Two sensors have to hang on the 20 mm cross bar between a drone's legs. The bar's bolt pattern leans 18° from upright, like the legs, with its top away from the side where the sensors go; take heights along that lean, from the bar's axis.

The obstacle radar has an 80 x 54 mm flange with four M4 holes: 35 mm either side of the middle, at heights 0 and 42 mm. The lower two bolts also go through the bar. Its body is 20 mm deep and reaches 12 mm below the axis.

Under it goes a height radar, 60 x 24 x 10 mm, on two M3 screws 44 mm apart. This one must sit level. The front bar gets the same part, with a compass on those M3 screws, so nothing here may disturb a magnetic field.

Together the sensors weigh 134 g, about 4 N in a 3 g landing. Spray and rinse water reach everything. The yearly need is 1,000.

With only 4 N to carry, this is a job for sheet metal. I choose 2 mm 5052-H32: it bends without cracking at a 2 mm inside radius, stands wet work when anodised, and is not magnetic, which the compass needs.

One laser-cut blank with one bend does both jobs. The upright face lies against the bar and leans with it, 80 mm wide like the radar's flange. It runs to 49 mm above the bar's axis, past the upper bolts.

The foot starts 19 mm below the axis, so it clears the radar's body. It is bent by 72° instead of 90°, which takes out the 18° lean and leaves the lower sensor level. The foot is 33 mm long, with the M3 holes 21 mm out from the bend. All holes are plain clearance holes.

The model, in FreeCAD:

```python
"""Radar bracket."""

import math
import FreeCAD as App
import Part
from FreeCAD import Vector

LEG_LEAN = 8
LEG_RAKE = 17.8
BAR_D = 20
SHEET, SHEET_R = 2, 2
RADAR_BOLT_X = 35
RADAR_BOLT_Z = 42
RADAR_BRACKET = (80, 49, 19, 33)  # bracket: width, above and below the bar, foot
HEIGHT_RADAR_SCREW_X = 22
CLEAR = {2.5: 2.9, 3: 3.4, 4: 4.5, 5: 5.5, 6: 6.6}
Z = Vector(0, 0, 1)


def sin(degrees):
    return math.sin(math.radians(degrees))


def cos(degrees):
    return math.cos(math.radians(degrees))


def tan(degrees):
    return math.tan(math.radians(degrees))


def both_sides(points):
    return [(side * x, y) for x, y in points for side in (1, -1)]


BAR_RAKE = math.degrees(math.atan(tan(LEG_RAKE) / cos(LEG_LEAN)))


def radar_path():
    """The radar bracket's middle line in y and z, about its cross bar; its foot is level."""
    _, above, below, foot = RADAR_BRACKET
    y = -BAR_D / 2 - SHEET / 2
    return [(y, above), (y, -below), (y - foot * cos(BAR_RAKE), -below - foot * sin(BAR_RAKE))]


def radar_section(x):
    """The section of the bent strip at x: its middle line through the corners of radar_path."""
    top, corner, end = [Vector(x, y, z) for y, z in radar_path()]
    turn = 90 - BAR_RAKE
    middle_r = SHEET_R + SHEET / 2
    centre = corner + Vector(0, -middle_r, middle_r * tan(turn / 2))

    def on_bend(radius, angle):
        return centre + Vector(0, radius * cos(angle), -radius * sin(angle))

    across_top = Vector(0, SHEET / 2, 0)
    across_end = Vector(0, sin(BAR_RAKE), -cos(BAR_RAKE)) * (SHEET / 2)
    outer, inner = [
        (on_bend(r, 0), on_bend(r, turn / 2), on_bend(r, turn))
        for r in (SHEET_R + SHEET, SHEET_R)
    ]
    edges = [
        Part.LineSegment(top + across_top, outer[0]),
        Part.Arc(*outer),
        Part.LineSegment(outer[2], end + across_end),
        Part.LineSegment(end + across_end, end - across_end),
        Part.LineSegment(end - across_end, inner[2]),
        Part.Arc(*inner[::-1]),
        Part.LineSegment(inner[0], top - across_top),
        Part.LineSegment(top - across_top, top + across_top),
    ]
    return Part.Face(Part.Wire([edge.toShape() for edge in edges]))


def radar_foot():
    """Under the bracket's foot, where height radar or compass sits: z up."""
    bend = App.Placement(Vector(0, *radar_path()[1]), App.Rotation(Vector(1, 0, 0), BAR_RAKE))
    return bend * App.Placement(Vector(0, -21, -SHEET / 2), App.Rotation())


RADAR_SCREWS = both_sides([(RADAR_BOLT_X, 0), (RADAR_BOLT_X, RADAR_BOLT_Z)])


def radar_bracket_holes():
    foot = radar_foot()
    up = foot.Rotation.multVec(Z)
    return ([Part.makeCylinder(CLEAR[4] / 2, SHEET, Vector(x, -BAR_D / 2, z), Vector(0, -1, 0)) for x, z in RADAR_SCREWS]
            + [Part.makeCylinder(CLEAR[3] / 2, SHEET, foot.multVec(Vector(s * HEIGHT_RADAR_SCREW_X, 0, 0)), up) for s in (1, -1)])


bracket = radar_section(-RADAR_BRACKET[0] / 2).extrude(Vector(RADAR_BRACKET[0], 0, 0))
for hole in radar_bracket_holes():
    bracket = bracket.cut(hole)

result = bracket
Part.show(result)
```
